- Guards a lower corner of a hospital cart against door frames, and closes the foot of the corner column.
- Datum: the column's inner side, the frame's front face, and the underside of the caster channel. Distances run outward, forward and up.
- Channel: 44 mm wide, centred 43 outward, ending 49 forward. It has M4 threads 36 and 50 outward, 4 behind the face.
- Caster: a 22 mm hexagon rises to the channel 43 outward, 34 forward. Its 44 mm swivel race begins 9 below the channel.
- Column: starts 59 up. Its plan runs from 22 forward at the inner side to a ridge 26 outward and 65 forward, then slants back 15 degrees to a side 86 outward. Inner edge and ridge are rounded to 5 mm, the corner at the side to 12.
- Side panel: 79 to 82 outward; its edge, 3 forward of the face, must be covered.
- Casters are changed with the bumper in place.
- Disinfectant, daily knocks; 4,000 a year.

Knocks call for a tough plastic that dents and recovers, so this is a PP injection moulding with 3 mm walls. It is a cup, open at the top and drawn upright.

The floor lies flat under the channel and takes two M4 screws through 4.5 mm holes. A 27 mm hole clears the caster's hexagon, which measures 25.4 mm over its corners, so a caster comes out with the bumper in place. The 3 mm floor leaves 6 mm above the swivel race, where the hexagon is turned with a thin 22 mm spanner, up to 5 mm thick; an ordinary one is too thick.

The walls repeat the column's plan and rise 62 mm to its foot. One degree of draft widens them upward, which brings the rim about 1 mm outside the column, where it meets a door frame first. The outer wall runs 25 mm behind the frame's face and covers the side panel's edge. The lower outside edges are rounded to 4 mm.

The upright ridge and the inner edge are rounded like the column's, to 5 mm outside and 2 mm inside at the floor, and 1 mm more at the rim. Left sharp, the ridge would be a 106-degree edge at shin height, and at the rim it would stand 2.6 mm outside the column's rounded ridge; rounded, it stands about 1 mm outside, like the rest of the rim.

The model, in FreeCAD:

```python
"""Left-hand bumper. Outward is -x and forward -y; z = 0 is the underside of its floor, 3 mm below the caster channel."""

import FreeCAD as App
import Part
from FreeCAD import Vector
from math import radians, sqrt, tan

WALL = 3
DRAFT = 1
CLOSE_D = 4.5
LEAN = tan(radians(DRAFT))
STEEL = 2
FRAME_Y = 240
PAN_Z = 192
SILL_H = 29
SILL_Z = PAN_Z - STEEL - SILL_H
SIDE_X, FOOT_W, FLARE_R = 307, 86, 11700
FOOT_Z = SILL_Z - WALL
CUFF_Z = 220
SEAM_Z = 975
EDGE_Y, RIDGE_FOOT, RIDGE_TOP = 22, 26, 10  # inner edge before the frame; ridge outside SIDE_X
FACET, SWEEP, RIDGE_R, CORNER_R = 59, 15, 5, 12  # slants of the two front facets; radii of ridge and inner edge, and of the outer corner
LAP = 25
BACK_GAP = WALL + 2.5
CASTER_X = 350
CASTER_Y = 274
BUMPER_HOLE_D, BUMPER_SCREW_XS, BUMPER_SCREW_Y = 27, (-7, 7), 236


def side_width(z):
    """How far the cladding stands outside SIDE_X at height z."""
    return FOOT_W - FLARE_R + sqrt(FLARE_R**2 - (z - FOOT_Z) ** 2)


def corner_section(z, inset):
    """Plan of the right front corner at height z, about its inner edge at the frame's face."""
    width = side_width(z)
    ridge = RIDGE_FOOT - (RIDGE_FOOT - RIDGE_TOP) * (FOOT_W - width) / (FOOT_W - side_width(SEAM_Z))
    nose = -EDGE_Y - ridge * tan(radians(FACET))
    shoulder = nose + (width - ridge) * tan(radians(SWEEP))
    back = 2 * LAP
    corners = [
        Vector(-back * LEAN + EDGE_Y * -LEAN, back, 0),
        Vector(0, -EDGE_Y, 0),
        Vector(ridge, nose, 0),
        Vector(width + (shoulder - LAP) * LEAN, shoulder, 0),
        Vector(width + LAP * LEAN, back, 0),
    ]
    radii = [0, RIDGE_R, RIDGE_R, CORNER_R, 0]

    # Each corner becomes one point if sharp, or three points of an arc if round
    up = Vector(0, 0, 1)
    turns = []
    for i, (corner, radius) in enumerate(zip(corners, radii)):
        before = up.cross(corner - corners[i - 1]).normalize()
        after = up.cross(corners[(i + 1) % len(corners)] - corner).normalize()
        inward = (before + after) * (1 / (1 + before.dot(after)))
        if radius:
            centre = corner + inward * radius
            middle = (before + after).normalize()
            turns.append([centre - n * (radius - inset) for n in (before, middle, after)])
        else:
            turns.append([corner + inward * inset])

    edges = []
    for i, points in enumerate(turns):
        edges.append(Part.LineSegment(turns[i - 1][-1], points[0]).toShape())
        if len(points) == 3:
            edges.append(Part.Arc(*points).toShape())
    return Part.Wire(edges)


def corner_opening(height):
    """What is cut from the back of a corner: its outer wall laps the side panel, its inner wall stops at the frame."""
    outline = [
        (-LAP, -BACK_GAP),
        (LAP, -BACK_GAP),
        (LAP, LAP),
        (2 * FOOT_W, LAP),
        (2 * FOOT_W, 3 * LAP),
        (-LAP, 3 * LAP),
    ]
    points = [Vector(x, y, -LAP) for x, y in outline]
    face = Part.Face(Part.makePolygon(points + points[:1]))
    return face.extrude(Vector(0, 0, height + 2 * LAP))


def bumper_body(inset=0):
    height = CUFF_Z - FOOT_Z
    bottom = corner_section(CUFF_Z, inset).translated(Vector(0, 0, inset))
    top = corner_section(CUFF_Z, inset - height * LEAN).translated(Vector(0, 0, height))
    body = Part.makeLoft([bottom, top], True)
    # All edges of the underside but the one at the back
    edges = [
        e
        for e in body.Edges
        if abs(e.CenterOfMass.z - inset) < 1e-4 and e.CenterOfMass.y < LAP
    ]
    return body.makeFillet(4 - inset, edges)


def make_bumper():
    """Right front cuff; its floor is screwed under the sill, and clears the caster's hexagon."""
    height = CUFF_Z - FOOT_Z
    caster_hole = Part.makeCylinder(
        BUMPER_HOLE_D / 2, height, Vector(CASTER_X - SIDE_X, FRAME_Y - CASTER_Y, 0)
    )
    screw_holes = [
        Part.makeCylinder(
            CLOSE_D / 2, height, Vector(CASTER_X - SIDE_X + x, FRAME_Y - BUMPER_SCREW_Y, 0)
        )
        for x in BUMPER_SCREW_XS
    ]
    bumper = bumper_body().cut(bumper_body(WALL))
    bumper = bumper.cut(corner_opening(height).rotated(Vector(0, 0, 0), Vector(1, 0, 0), DRAFT))
    for hole in [caster_hole] + screw_holes:
        bumper = bumper.cut(hole)
    return bumper


bumper = make_bumper()

result = bumper.mirror(Vector(0, 0, 0), Vector(1, 0, 0))
Part.show(result)
```
